A robot's floor track stands on four cross feet, all alike. Datum: track centre on the foot's centreline, x across the track, y along it.

- Above: a box section, 820 long in x and 200 wide, centred and welded on.
- Floor: M20 anchors, and a means to level the track before grouting. Drill and key must come in from above, clear of the track's skirts at x −477 and +412.
- Cable trough from x −1,170 to −760: M6 at x −1,115 and −815. Chain bracket: M6 at x −1,000 and −930, y 70. Cable clamps: M10 at x −1,120 and −965, y −105.
- Earth stud: M8 at x −600.

When the arm stops hard sideways, one side of a foot is pulled up with at most 8 kN. Wet concrete floor. 160 a year.

The foot is flat, long and welded, so it is cut from 15 mm S235 plate and drilled in a jig. It measures 1,690 by 240 mm: one piece carries both track and trough, which keeps the two in line on an uneven floor. The width leaves 20 mm beside the box section on each side for the weld.

Four Ø22 anchor holes lie at x −520 and +475, y ±75. Both rows are outside the skirts, so everything goes in from above. Between each pair is an M20 thread for a levelling screw.

The anchors at −520 stand 110 mm beyond the box section's end. There 8 kN × 110 mm on a section of 240 × 15 mm gives 98 MPa, under half of yield.

Only one foot needs the chain bracket's threads, but all four get every hole. One drilling jig then serves them all, and none can be welded into the wrong place.

CAD program (FreeCAD, mm):

```python
"""Sleeper."""

import FreeCAD as App
import Part
from FreeCAD import Vector

CENTRE = [(0, 0)]


def grid(xs, ys):
    return [(x, y) for x in xs for y in ys]


def both(size):
    return -size, size


def disc(d, depth, at=CENTRE, x=0):
    return [Part.makeCylinder(d / 2, depth, Vector(x + u, v, 0)) for u, v in at]


def tapped(x, at, size, depth):
    return disc(size, depth, at, x)


SLEEPER_X, SLEEPER_W, SLEEPER_T = (-1170, 520), 240, 15
TROUGH_X = (-1170, -760)
TROUGH_MID = sum(TROUGH_X) / 2
CHAIN_SCREWS, TRAY_CLAMPS = grid(both(35), [70]), grid((-155, 0), [-105])  # the first of the two clamps holds the cables beside the chain
BED_EARTH = -600
ANCHOR_X = (-520, 475)  # outside the track's skirts, so that drill, anchor rod and key go in from above
LEVELLING_SCREWS = grid(ANCHOR_X, [0])  # the bed is set level on them, then grouted and anchored
SLEEPER_HOLES = [
    *tapped(0, LEVELLING_SCREWS, 20, SLEEPER_T),
    *tapped(BED_EARTH, CENTRE, 8, SLEEPER_T),
    *tapped(TROUGH_MID, grid(both(150), [0]) + CHAIN_SCREWS, 6, SLEEPER_T),
    *tapped(TROUGH_MID, TRAY_CLAMPS, 10, SLEEPER_T),
]


def block(corner, w, h, depth, radius):
    box = Part.makeBox(w, h, depth, corner)
    upright = [e for e in box.Edges if e.BoundBox.ZLength > depth / 2]
    return box.makeFillet(radius, upright)


sleeper = block(Vector(SLEEPER_X[0], -SLEEPER_W / 2, 0), SLEEPER_X[1] - SLEEPER_X[0], SLEEPER_W, SLEEPER_T, 10)
anchors = disc(22, SLEEPER_T, grid(ANCHOR_X, both(75)))  # floor anchors M20
sleeper = sleeper.cut(anchors + SLEEPER_HOLES)

result = sleeper
Part.show(result)
```
